An in-line check valve hangs between two plastic tubes and stops resist flowing back from a dispense chamber into a filter; this is its upstream half, on which a 9.525 mm ceramic ball shuts. The downstream half has a 5/8-20 threaded port to 7.3 mm from its Ø25.4 end face, then a Ø13.9 bore to a floor at 11 mm, sealed by an 11.5 x 1.5 O-ring. Upstream comes a 3/8 inch tube with a ferrule and a 5/8-20 nut that covers 8 mm of the nose. The shut ball sees 4 bar, at worst 8.6; NMP and PGMEA pass through; the tubes cannot take assembly torque. Make 300 a year.

The valve's weight rests on its tubes, so a light plastic body is right. PTFE is inert to resist and solvents, and soft enough for a hard ball to seal on. I turn it from rod, with the ball's and O-ring's seats in one chucking.

An 11 mm plug enters the other half and stops on a shoulder. The 90° seat in its face is Ø10 at the mouth, and the ball touches it at Ø6.7, round a 5.5 mm bore. At 8.6 bar that is a load of 31 N. The O-ring sits on an 11.5 mm step, squeezed 20%.

The short barrel outside is Ø25.4, flush with its mate, with two flats 23 apart. A spanner there takes the torque when the halves or the tube's nut are tightened. The 10.5 mm nose has the nut's thread, with a relief behind it, and a tube socket 8 deep.

The part in FreeCAD (millimetres):

```python
"""Check seat. The upper half of the in-line valve, with the seat at z = 0."""

import FreeCAD as App
import Part
from FreeCAD import Vector

PFA_THREAD = (15.88, 1.27)  # 5/8-20, 3/8 inch PFA fitting
TUBE_SOCKET = 9.6
MOUTH_D = 12
MOUTH_L = 3.5
PFA_SOCKET = 8
PFA_NECK = 14
PFA_RELIEF = 2
PFA_PILOT = 2
PLUG_L = 11
PLUG_RELIEF = 1.3
PLUG_THREAD_L = 5.8
PLUG_SEAL, PLUG_SEAL_D, PLUG_SEAL_W = (11.5, 1.5), 13.9, 2.1  # the O-ring passes the thread's core untouched
CHECK_BORE = 5.5
SEAT_D = 10
INLINE_D, INLINE_HALF, INLINE_NOSE, INLINE_SEAT, INLINE_FLATS = 25.4, 25.5, 10.5, 1.5, 23


def profile(*corners):
    """Half section of a round piece, from its (radius, z) corners."""
    # drawn on the YZ plane, so that the flats cut the barrel's seam away
    points = [Vector(0, r, z) for r, z in corners]
    return Part.Face(Part.makePolygon(points + points[:1]))


def turned(*corners):
    """Round piece about the Z axis, from its (radius, z) corners."""
    return profile(*corners).revolve(Vector(0, 0, 0), Vector(0, 0, 1), 360)


def tube_socket(depth):
    """A tube's socket down from z = 0, with the ferrule's cone."""
    return turned((0, 0), (MOUTH_D / 2, 0), (TUBE_SOCKET / 2, -MOUTH_L), (TUBE_SOCKET / 2, -depth), (0, -depth))


def ball_seat():
    """A 90 degree seat up from z = 0."""
    return Part.makeCone(SEAT_D / 2, 0, SEAT_D / 2)


def pfa_nose(z):
    """Corners of a plastic nose that ends at z, from its thread to the axis."""
    return [(PFA_THREAD[0] / 2, z - PFA_PILOT - 1), (PFA_NECK / 2, z - PFA_PILOT), (PFA_NECK / 2, z), (0, z)]


def plug_end():
    """Corners of a check valve's plug, from its face at z = 0 over the O-ring's seat up to the shoulder that stops it."""
    r, neck, root, land = PFA_THREAD[0] / 2, PFA_NECK / 2, PLUG_SEAL[0] / 2, PLUG_SEAL_D / 2 - 0.1
    first, last = PLUG_L - PLUG_THREAD_L, PLUG_L - PLUG_RELIEF
    return [(0, 0), (root, 0), (root, PLUG_SEAL_W), (land, PLUG_SEAL_W), (land, first - 0.5), (r, first + 0.6), (r, last), (neck, last), (neck, PLUG_L)]


def pfa_neck(z):
    """Corners of the relief between a shoulder at z and a nose's thread."""
    return [(PFA_NECK / 2, z), (PFA_NECK / 2, z + PFA_RELIEF), (PFA_THREAD[0] / 2, z + PFA_RELIEF)]


def inline_barrel(z0, end):
    """Corners of half of the in-line valve, from its joint at z0 to the nose."""
    r, z1 = INLINE_D / 2, end - INLINE_NOSE
    return [(r - 0.5, z0), (r, z0 + 0.5), (r, z1 - 1), (r - 1, z1), *pfa_neck(z1), *pfa_nose(end)]


end = INLINE_HALF + INLINE_SEAT
part = turned(*plug_end(), *inline_barrel(PLUG_L, end))
part = part.common(Part.makeBox(2 * INLINE_D, INLINE_FLATS, 2 * end, Vector(-INLINE_D, -INLINE_FLATS / 2, -end)))
part = part.cut(Part.makeCylinder(CHECK_BORE / 2, end + 2, Vector(0, 0, -1)))
part = part.cut(ball_seat())
part = part.cut(tube_socket(PFA_SOCKET).translated(Vector(0, 0, end)))

result = part
Part.show(result)
```
